- Carries the spinning parts of a robot joint's motor on its hollow shaft, at 3,030 rpm.
- Datum: rear face of the shaft bearing's inner ring, z = 0, on the shaft axis. The hub stops against this ring and must not touch the outer one.
- Shaft: 24.04 mm across, ends at z = 20; the hub is pressed on.
- Magnet ring: bore 51 mm, z = 3 to 20, glued.
- Brake star: bore 40 mm, 1.2 mm thick, front face at z = 25. A wave washer, 50 mm across, pushes it with 280 N at 2.5 mm height against a 1.75 mm snap ring for a 37.5 mm groove. The star slips at 1.5 N·m.
- Code disc: bore 32 mm, 0.6 mm thick, seated at z = 32, running true.
- Greasy, closed room. 12,000 a year.

Everything here is concentric, so the hub is turned in one piece from 42CrMo4, bought quenched and tempered. The star rubs on it when it slips, and the snap ring pulls at its groove with 280 N; a soft metal would wear and burr.

The bore is 24 mm and gives 0.04 mm of press. Only the first 15 mm grip the shaft. Beyond that the bore opens to 29.5 mm, which saves inertia and keeps the pressing force from growing over the last 5 mm of the 20 mm stroke. A nose 27.8 mm across meets the bearing's inner ring alone.

From there the steps go in the order of assembly: a 50.92 mm seat for the magnets, a 54 mm shoulder that stops them on one side and backs the washer on the other, a 39.8 mm seat for the star with the snap ring's groove, and a 31.976 mm spigot for the disc. The spigot leaves 0.012 mm on the radius, since any offset shows up as an angle error.

The part in CadQuery (millimetres):

```python
"""Large rotor hub. The brief's z = 0, the bearing's rear face, lies at z = 46 here; z points the same way."""

import math
import cadquery as cq

gear_z = (17, 39)
bearing = ("6805", 25, 37, 7)
stator_z = (51, 64)
rotor_bore = 51
star_bore = 40
star = 1.2
wave = 2.5
clip = (37.5, 1.75)
hub_seat = 61
disc_bore = 32
post = 20
SEAT_PLAY = 0.04
CLOSE_PLAY = 0.012

deck = stator_z[1]
star_z = deck + 7
plate_z = deck + post
disc_z = plate_z - 6


def chamfered(corners):
    """A half section from corners (r, z), or (r, z, chamfer)."""
    out = []
    for before, corner, after in zip(corners[-1:] + corners, corners, corners[1:] + corners[:1]):
        here = corner[:2]
        if corner[2:]:
            for other in (before, after):
                t = corner[2] / math.dist(here, other[:2])
                out.append(tuple(a + (b - a) * t for a, b in zip(here, other)))
        else:
            out.append(here)
    return out


def clip_groove():
    return clip[0] / 2, star_z + star - 0.1, star_z + star + clip[1]


def rotor_hub_section():
    """Carries the magnet ring, the brake star and the code disc"""
    bore, nose = bearing[1] / 2 - 0.5, gear_z[1] + bearing[3]
    magnets, seat = rotor_bore / 2 - SEAT_PLAY, star_bore / 2 - 0.1
    groove, low, high = clip_groove()
    disc, hollow = disc_bore / 2 - CLOSE_PLAY, disc_bore / 2 - 1.25
    return [
        (bore, nose, 0.4), (bore + 1.9, nose), (bore + 1.9, stator_z[0] - 2),
        (magnets, stator_z[0] - 2, 0.5), (magnets, deck + 2),
        (rotor_bore / 2 + 1.5, deck + 2), (rotor_bore / 2 + 1.5, star_z - wave, 0.3),
        (seat, star_z - wave), (seat, low), (groove, low), (groove, high),
        (seat, high), (seat, disc_z, 0.3), (disc, disc_z), (disc, disc_z + 1.5, 0.3),
        (hollow, disc_z + 1.5), (hollow, hub_seat), (bore, hub_seat),
    ]


corners = rotor_hub_section()

result = (
    cq.Workplane("XZ")
    .polyline(chamfered(corners))
    .close()
    .revolve(360, (0, 0, 0), (0, 1, 0))
)
```
